- Left inner wall of a delivery robot's goods cavity, and the door jamb on that side.
- Datum: robot centre, top of the floor plate; x to the left, y rearward. Left is as seen by someone who stands before the doors.
- Cavity face at x = 184, from y = −208 to 216. Floor and roof plates are 727 mm apart.
- Front post: 20 × 20 mm, centre (195, −197), threaded toward the cavity at z = 93.5, 303.5, 423.5 and 633.5. Rear post: front face at y = 217, with the cavity's 1 mm back wall lying on it; threads at x = 198, same heights.
- Hinges screw through the jamb at x = 199, z = 81.5, 109.5, 386, 414, 618 and 646.
- Floor pan and ceiling are screwed on at y = ±100, z = 20 and 701.
- Two upright shelf rails of 1 mm steel are fixed permanently at y = −145 and 190. They bring half of 25 kg, doubled on bumps.
- Wiped clean; knocked by boxes. One a robot, 200 a year.

The rails are steel and stay on for good, so the liner is 1 mm steel too: the rails can then be spot welded, without screws of their own. It is powder coated with the rails on, which also covers the welds.

One sheet is cut and folded to a U. The wall is 424 mm deep, and two flanges reach outward to x = 205. The front flange is the jamb and lies between hinge and post. The rear one is screwed to the rear post, with the back wall between them. Both stiffen the wall's upright edges, where the shelf load of about 250 N passes into the posts.

The height is 726 mm, 1 mm less than the space between the plates, so the plates seat on the posts and not on the sheet. Holes are 4.5 mm for the M4 screws and 3.4 mm for the small screws into pan and ceiling.

CAD program (build123d, mm):

```python
"""Left liner, as seen from the front. Here x points to the right, so that the part lies at negative x; z = 0 is the top of the floor plate."""

from functools import cache
from build123d import *

CLEAR = {3: 3.4, 4: 4.5, 5: 5.5, 6: 6.6, 8: 9}
SHEET = 1
SHEET_R = 1
FLOOR_Z = 226
FLOOR_T = 4
ROOF_Z = 957
FLOOR_TOP = FLOOR_Z + FLOOR_T
POST = 20
POST_H = ROOF_Z - FLOOR_TOP
MID = FLOOR_TOP + POST_H / 2
CAVITY_X, JAMB_Y, BACK_Y = 184, -208, 216
POST_AT = (CAVITY_X + SHEET + POST / 2, JAMB_Y + SHEET + POST / 2)
POST_OUT = POST_AT[0] + POST / 2
LINER_SCREW_Z, LINER_SCREW_X = (MID - 270, MID - 60, MID + 60, MID + 270), 198
PAN_SCREW_Y = (-100, 100)
PAN_SCREW_Z = 250
CEILING_SCREW_Z = 931
SKIN_H = 346
STRIP_T = 6
RIB_T = 8
DOOR_Z, DOOR_TOP = MID - STRIP_T / 2 - SKIN_H, MID + STRIP_T / 2 + SKIN_H
KNUCKLE_H = 48
HINGE_PLAY = 0.5
BLOCK_H = 47.5
HINGE_Z = (DOOR_Z + RIB_T + BLOCK_H + HINGE_PLAY + 1, MID + STRIP_T / 2 + RIB_T + HINGE_PLAY + 1, DOOR_TOP - RIB_T - BLOCK_H - KNUCKLE_H - 1)
HINGE_SCREW_X = 199
HINGE_SCREW_Z = (10, 38)


def rounded(corners, plane=Plane.XY):
    """A polygon of corners (x, y) or (x, y, radius)."""
    ring = [c[:2] for c in corners]
    if sum(a[0] * b[1] - b[0] * a[1] for a, b in zip(ring, ring[1:] + ring[:1])) < 0:
        ring.reverse()
    with BuildSketch(plane) as outline:
        Polygon(*ring, align=None)
        for x, y, radius in (c for c in corners if len(c) == 3):
            fillet(outline.vertices().sort_by_distance((x, y, 0))[0], radius)
    return outline.sketch


def folded(line, t, radius, plane=Plane.XY):
    """The section of a sheet that lies to the left of a line with sharp corners, bent to an inner radius."""
    ways = [(Vector(b) - Vector(a)).normalized() for a, b in zip(line, line[1:])]
    left = [Vector(-w.Y, w.X) * t for w in ways]
    near, far = [line[0]], [tuple(Vector(line[0]) + left[0])[:2]]
    for k, corner in enumerate(line[1:-1]):
        turns_left = ways[k].cross(ways[k + 1]).Z > 0
        near.append((*corner, radius + t * turns_left))
        mitre = (left[k] + left[k + 1]) / (1 + ways[k].dot(ways[k + 1]))
        far.append((*tuple(Vector(corner) + mitre)[:2], radius + t * (not turns_left)))
    return rounded(near + [line[-1], tuple(Vector(line[-1]) + left[-1])[:2]] + far[::-1], plane)


def dots(d, points, plane=Plane.XY):
    with BuildSketch(plane) as circles:
        with Locations(*points):
            Circle(d / 2)
    return circles.sketch


def across(y):
    """The plane of x and z at y; it looks to the front."""
    return Plane.XZ.offset(-y)


CUT = Mode.SUBTRACT
LINER_H = POST_H - 1


@cache
def make_right_liner():
    """Its front flange is the jamb."""
    x = CAVITY_X
    with BuildPart() as liner:
        extrude(folded([(POST_OUT, BACK_Y - SHEET), (x + SHEET, BACK_Y - SHEET), (x + SHEET, JAMB_Y + SHEET), (POST_OUT, JAMB_Y + SHEET)][::-1], SHEET, SHEET_R), LINER_H)
        extrude(dots(CLEAR[4], [(HINGE_SCREW_X, z + dz - FLOOR_TOP) for z in HINGE_Z for dz in HINGE_SCREW_Z], across(JAMB_Y)), 3, both=True, mode=CUT)
        extrude(dots(CLEAR[4], [(LINER_SCREW_X, z - FLOOR_TOP) for z in LINER_SCREW_Z], across(BACK_Y)), 3, both=True, mode=CUT)
        extrude(dots(CLEAR[4], [(POST_AT[1], z - FLOOR_TOP) for z in LINER_SCREW_Z], Plane.YZ.offset(x)), SHEET, mode=CUT)
        extrude(dots(CLEAR[3], [(y, z - FLOOR_TOP) for y in PAN_SCREW_Y for z in (PAN_SCREW_Z, CEILING_SCREW_Z)], Plane.YZ.offset(x)), SHEET, mode=CUT)
    return liner.part


@cache
def make_left_liner():
    with BuildPart() as liner:
        add(make_right_liner())
        mirror(about=Plane.YZ, mode=Mode.REPLACE)
    return liner.part


result = make_left_liner()
```
